Behind the mast of a driverless forklift hangs a safety scanner that looks forward under the raised forks. It needs a mount.

- Datum: on the rear face of the mast's cross tie, midway between two tapped M6 holes at y ±55; x forward, z up.
- The tie's lower edge is at z -100.
- Scanner: 80 × 80 × 80 mm, 0.67 kg, hung upside down. Its mounting face is at z -79 and its axis at x -50. Two M5 threads, 12 mm deep, at y ±28.
- It sees through a band 34 to 68 mm below its mounting face; nothing may stand in that view to the front.
- The truck shakes on floor joints, and the scanner's aim must hold.
- The M5 screws are driven from above.
- 200 a year.

A scanner of 0.67 kg asks for stiffness, not strength. One angle of 4 mm S235, laser-cut and bent once, does it.

The upright leg lies on the tie and ends 15 mm above the M6 screws. The other leg runs back 95 mm at the height of the scanner's face. That covers the scanner's 80 mm depth from x -10 to -90, with 5 mm to spare behind. At 140 mm the bracket is wider than the scanner, so the M6 screws at ±55 have metal round them and the bend is long, which resists nodding.

Nothing of the bracket hangs below the mounting face, so it leaves the view free; the tie's edge, too, ends 13 mm above the scanner's window. Clearance holes of 6.6 and 5.5 mm leave a little room to turn the scanner and to level it sideways before tightening. They don't set its nod: that follows the bend, where 1° moves the view 52 mm up or down at 3 m, so the bend is held to 90 ± 0.5°. Thread lock keeps the M6 screws tight, and a nylon patch the M5, as liquid thread lock would crack the scanner's case. It is powder-coated.

The model, in OpenSCAD:

```openscad
// Scanner bracket, drawn where it sits on the truck: the brief's datum lies at x -120, y 0, z 290.

$fn = 96;
eps = 0.01;

CLEAR_M5 = 5.5;
CLEAR_M6 = 6.6;
SCANNER_HOLES = [-28, 28];
FRONT_SCANNER_AT = [-170, 211];  // it hangs behind the mast, and looks ahead under forks that are raised 300
BRACKET_T = 4;
BRACKET_W = 140;
RAIL_W = 120;
OUTER_X = -45;
OUTER_BACK = OUTER_X - RAIL_W / 2;
TIE_T = 15;
OUTER_TIE_H = 200;
OUTER_TIES = [190, 805];
TIE_BACK = OUTER_BACK - TIE_T;  // the tie's rear face
TIE_HOLES = [-55, 55];          // the M6 holes halfway up it

x = FRONT_SCANNER_AT[0];
z = FRONT_SCANNER_AT[1];
screws = OUTER_TIES[0] + OUTER_TIE_H / 2;

function arc(centre, r, from, to, steps = 24) =
    [for (i = [0:steps])
        let (a = from + (to - from) * i / steps)
        centre + r * [cos(a), sin(a)]];

// The section of the bent stock, with an inner radius equal to its thickness.
module strip() {
    inner = BRACKET_T;
    outer = inner + BRACKET_T;
    bend = [TIE_BACK - outer, z + outer];
    top = screws + 15;

    polygon(concat(
        [[x - 45, z]],
        arc(bend, outer, -90, 0),
        [[TIE_BACK, top], [TIE_BACK - BRACKET_T, top]],
        arc(bend, inner, 0, -90),
        [[x - 45, z + BRACKET_T]]
    ));
}

module hole(d) {
    translate([0, 0, -eps])
        cylinder(d = d, h = BRACKET_T + 2 * eps);
}

difference() {
    rotate([90, 0, 0])
        linear_extrude(height = BRACKET_W, center = true)
            strip();

    for (y = TIE_HOLES)
        translate([TIE_BACK, y, screws])
            rotate([0, -90, 0])
                hole(CLEAR_M6);

    for (y = SCANNER_HOLES)
        translate([x, y, z])
            hole(CLEAR_M5);
}
```
